A motor speed controller in a soft sleeve has to stand on edge on the board of a small car that also drives upside down. Two of these parts carry it, one near each end. The controller is nominally 9 mm thick, though makes vary from 8 to 10, and 24 mm high; it narrows to about 5 mm along its top edge and its bottom edge. With its leads it weighs about 40 g. Taking the board's face under the middle of its thickness as datum, there is a 3.2 mm hole at that point and another 11.2 mm toward the car's centre. Further along, the controller passes over a motor clamp that stands 11.2 mm high. A round fan duct, 42.6 mm across, rises through the board at the car's centre: its axis is 32.5 mm in from the datum, and 15.2 mm along the controller from the front part's hole or 17.2 mm from the rear part's. Students press it in and lift it out by hand, indoors. Yearly need: 1,000.

Upside down, each fork holds only about 0.2 N, but it has to grip any controller from 8 to 10 mm thick. Two long prongs do that by bending. Their pads stand 7.4 mm apart, 29 mm above the board, and a 9 mm controller spreads each by 0.8 mm. With 23 mm of free length and a section near 7.3 x 2.55 mm, that takes about 4 N, and 4 x 23 / 9.1 = 10 MPa at the root. A 10 mm controller raises this to some 16 MPa.

Barbs above the pads spread with the prongs, from 6 mm apart to about 8.2 mm on a 9 mm controller and 9.6 mm on a 10 mm one. They then overhang its shoulders by only 0.4 and 0.2 mm a side, and are no more than a last catch. Friction at the pads does the holding: with a coefficient of 0.3 it gives 2 x 4 x 0.3 = 2.4 N a fork, and still 0.9 N on an 8 mm controller. A post between the prongs ends in a cradle 11.5 mm up, which lifts the controller over the motor clamp.

The hole under the controller cannot be reached from above. A window through the post holds an M3 nut there, and its screw comes from below. The foot's other end takes a screw from above.

It is printed in PETG on its flat side, so that the layers run along the prongs and bending does not pull them apart.

CAD program (build123d, mm):

```python
"""Controller fork. Two barbed prongs beside a post with a cradle; the window in the post takes a nut. Origin on the board, under the middle of the prongs' tips; the hole that the brief measures from is at (0, 1), and the car's centre lies toward -x."""

from build123d import *

M3_HOLE = 3.2
ROOT_R = 0.5
FOOT_T, NUT_TRAP = 1.6, (5.8, 3.4)  # a window over the fork's foot keeps an M3 nut from turning
FORK_GAP = 10.5
PAD_GAP = 7.4
PAD_Z = (28, 30)
FORK_H = 37.5
FORK_SEAT = 11.5
SEAT_POST_W = 8.4
CRADLE = (5.4, 0.9, 2)
PRONG_TIP, PRONG_ROOT, PRONG_Z, PRONG_LEAN = (2.2, 5), (2.7, 7.5), 6, 1  # thickness and depth; the root is made stouter than the tip, to bear a hand
FORK_REACH, FORK_HOLE_Y, TOE, TOE_CHAMFER, BARB_GAP, BARB_Z = 11.2, 1, 3.3, 1.8, 6, 34.4
UP = (Align.CENTER, Align.CENTER, Align.MIN)

gap, pad, barb, post, face = FORK_GAP / 2, PAD_GAP / 2, BARB_GAP / 2, SEAT_POST_W / 2, -PRONG_TIP[1] / 2
out, back, tip, (floor, run, rise) = gap + PRONG_ROOT[0], face + PRONG_ROOT[1], gap - PRONG_LEAN, CRADLE
prong = [(out, 0), (out, PRONG_Z), (tip + PRONG_TIP[0], FORK_H), (tip, FORK_H), (barb, BARB_Z + 0.8), (barb, BARB_Z), (tip, BARB_Z - 1.6),
         (tip, PAD_Z[1] + 1.6), (pad, PAD_Z[1]), (pad, PAD_Z[0]), (tip + PRONG_LEAN / 3, PAD_Z[0] - 2), (gap, PRONG_Z)]
seat = [(post, PRONG_Z), (post, FORK_SEAT + rise), (floor / 2 + run, FORK_SEAT + rise), (floor / 2, FORK_SEAT)]
with BuildPart() as fork:
    with BuildSketch(Plane.XZ.offset(-back)) as side:
        Polygon(*prong, *seat, *[(-x, z) for x, z in (prong + seat)[::-1]], align=None)
        fillet([v for v in side.vertices() if abs(v.Y - PRONG_Z) < 0.01 and abs(v.X) < out - 1], ROOT_R)
        with Locations((0, FOOT_T)):
            Rectangle(*NUT_TRAP, align=(Align.CENTER, Align.MIN), mode=Mode.SUBTRACT)
    extrude(amount=PRONG_ROOT[1])
    with BuildSketch(Plane.YZ):
        Polygon((back, FORK_SEAT + rise), (back, FORK_H), (face + PRONG_TIP[1], FORK_H), align=None)
    extrude(amount=out, both=True, mode=Mode.SUBTRACT)
    with BuildSketch() as foot:
        with Locations((0, face)):
            Rectangle(FORK_REACH + TOE, PRONG_ROOT[1], align=(Align.MAX, Align.MIN))
        chamfer(foot.vertices().group_by(Axis.X)[0], TOE_CHAMFER)
    extrude(amount=FOOT_T)
    with Locations((0, FORK_HOLE_Y), (-FORK_REACH, FORK_HOLE_Y)):
        Cylinder(M3_HOLE / 2, FOOT_T, align=UP, mode=Mode.SUBTRACT)

result = fork.part
```
